A rover looks ahead through a small camera in a box of its own. This part holds that box in front of the vehicle's sheet-metal wall.
- Datum: centre of a 20 hole in the wall, z outward from its face.
- Wall: four M4 threads at the corners of a rectangle 70 wide and 33 high.
- Camera box: 40 × 24, its back at z = 28, its centre 12 below the datum. Two 2.9 tapping screws, 14 to either side of that centre, reach 10 into this part.
- The camera's lead comes through the wall, and its USB-C plug, 12 × 6.5, must pass.
- Load: well under 100 g, and knocks in handling.
- One a year, outdoors.

The load is next to nothing, so this is a print in PETG, which stands the weather. It is drawn to come off the printer without supports: a flat plate on the bed, 82 × 45 × 3, with a stalk rising straight from it to 28.

The stalk wraps only what it must. One round of 18.5 goes about the lead's bore, one of 10 about each tapping hole, and the outline joins the three, so it is also stiff sideways.

The bore is 14.5 for the plug: 12 × 6.5 measures 13.65 across the corners, 0.65 more than a bore of 13, which would pass the plug only if its corners were rounded by 1 or more. The round about the bore leaves it a wall of 2. The bore is smaller than the 20 hole in the wall, so the lead rubs on plastic and never on the sheet's edge. The plug comes through the back of the camera box first, where the bore is 13; the box's designer is asked to open it to 14.5 too.

The tapping holes are 2.3 across and 12 deep, 2 more than the screws reach, so they don't bottom before the box is tight.

The part in CadQuery (millimetres):

```python
"""Camera plate."""

import math
import cadquery as cq

SIDES = (-1, 1)
CLEAR = {2: 2.4, 2.5: 2.9, 3: 3.4, 4: 4.5, 5: 5.5, 6: 6.6, 8: 9}
TAPPING_PILOT = 2.3
CAMERA_WAY = 14.5  # passes a USB-C plug, 12 x 6.5, which is 13.65 across its corners
CAMERA_PLATE = (82, 45, 3)
CAMERA_PLATE_SCREWS = (70, 33)
CAMERA_STALK = 28
CAMERA_DROP = 12
CAMERA_SCREWS = 28


def polar(radius, angle):
    return radius * math.cos(math.radians(angle)), radius * math.sin(math.radians(angle))


def tangents(discs):
    """The corners of the polygon that joins discs (x, y, radius), given anticlockwise, by their outer tangents."""
    points = []
    for (x0, y0, r0), (x1, y1, r1) in zip(discs, [*discs[1:], discs[0]]):
        normal = math.degrees(math.atan2(y1 - y0, x1 - x0) - math.acos((r0 - r1) / math.hypot(x1 - x0, y1 - y0)))
        c, s = polar(1, normal)
        points.append(((x0 + r0 * c, y0 + r0 * s), (x1 + r1 * c, y1 + r1 * s), normal))
    return points


def hull(discs):
    """The outline of a band round the discs."""
    runs = tangents(discs)
    outline = cq.Workplane("XY").moveTo(*runs[-1][1])
    for (x, y, r), before, after in zip(discs, [runs[-1], *runs], runs):
        middle = polar(r, before[2] + (after[2] - before[2]) % 360 / 2)
        outline = outline.threePointArc((x + middle[0], y + middle[1]), after[0]).lineTo(*after[1])
    return outline.close()


CAMERA_BOX_SCREWS = [(s * CAMERA_SCREWS / 2, -CAMERA_DROP) for s in SIDES]


def make_camera_plate():
    stalk = hull([(0, 0, CAMERA_WAY / 2 + 2), *((x, y, 5) for x, y in CAMERA_BOX_SCREWS)]).extrude(CAMERA_STALK)
    return (
        cq.Workplane("XY")
        .box(*CAMERA_PLATE, centered=(True, True, False))
        .edges("|Z")
        .fillet(3)
        .faces(">Z")
        .workplane(origin=(0, 0, 0))
        .rarray(*CAMERA_PLATE_SCREWS, 2, 2)
        .hole(CLEAR[4])
        .union(stalk)
        .faces(">Z")
        .workplane(origin=(0, 0, 0))
        .hole(CAMERA_WAY)
        .pushPoints(CAMERA_BOX_SCREWS)
        .hole(TAPPING_PILOT, 12)
    )


result = make_camera_plate()
```
